This part presses two upright rails into a saddle, so that the height of an exoskeleton's back frame can be set and locked. Datum: the rails' rear faces, midway between them. The rails are 10 mm wide and stand at x ±25 mm. An M6 stud comes through at x = 0, and a 12 mm washer and a long nut on it pull with 3.3 kN.

Two 5 mm shoulder screws at x ±44 keep the part on when the nut is eased. The undersides of their heads are 12 mm behind the datum, and the part must be able to lift at least 1.5 mm. It should also keep the rails from wandering sideways. Indoor use, some sweat; two pieces a year.

Each rail takes half of 3.3 kN at 25 mm from the stud, so the bar bends with 1.65 kN × 25 mm = 41 N m at its middle, right where the stud hole weakens it. With a section 14 mm high and 12 mm thick and a 6.6 mm hole, 178 mm³ remain and the stress is 232 MPa. 6061 would be at its yield of about 240, so I choose 7075-T6.

Two grooves, 10.1 mm wide and 2 mm deep, sit over the rails and hold them sideways. That leaves 10 mm of bar behind the datum, and so 2 mm of lift under the screw heads.

The shoulder screws pass through 5.3 mm holes, so the bar slides on them freely. A length of 100 mm closes the metal around those holes. It is milled from bar stock, and anodised against sweat.

The part in CadQuery (millimetres):

```python
"""Clamp bar."""

import cadquery as cq

CLEAR = {3: 3.4, 4: 4.5, 5: 5.5, 6: 6.6}
BAR_PLAY = 0.1
PLATE_R = 3
MOUNT_X = 44
SADDLE_H = 37
KEEPER_HOLE = 5.3
CLAMP_BAR_L, CLAMP_BAR_H, CLAMP_BAR_T, CLAMP_BAR_GROOVE = 100, 14, 12, 2
UPRIGHT_T = 10
UPRIGHT_SPACING = 50


def top(z):
    return cq.Workplane("XY", origin=(0, 0, z))


def pair(spacing, y=0):
    return [(-spacing / 2, y), (spacing / 2, y)]


upright_grooves = (
    top(-CLAMP_BAR_GROOVE)
    .pushPoints(pair(UPRIGHT_SPACING))
    .rect(UPRIGHT_T + BAR_PLAY, SADDLE_H)
    .extrude(CLAMP_BAR_GROOVE)
)

result = (
    top(-CLAMP_BAR_GROOVE)
    .rect(CLAMP_BAR_L, CLAMP_BAR_H)
    .extrude(CLAMP_BAR_T)
    .edges("|Z")
    .fillet(PLATE_R)
    .cut(upright_grooves)
    .copyWorkplane(top(CLAMP_BAR_T - CLAMP_BAR_GROOVE))
    .hole(CLEAR[6])
    .copyWorkplane(top(CLAMP_BAR_T - CLAMP_BAR_GROOVE))
    .pushPoints(pair(2 * MOUNT_X))
    .hole(KEEPER_HOLE)
)
```
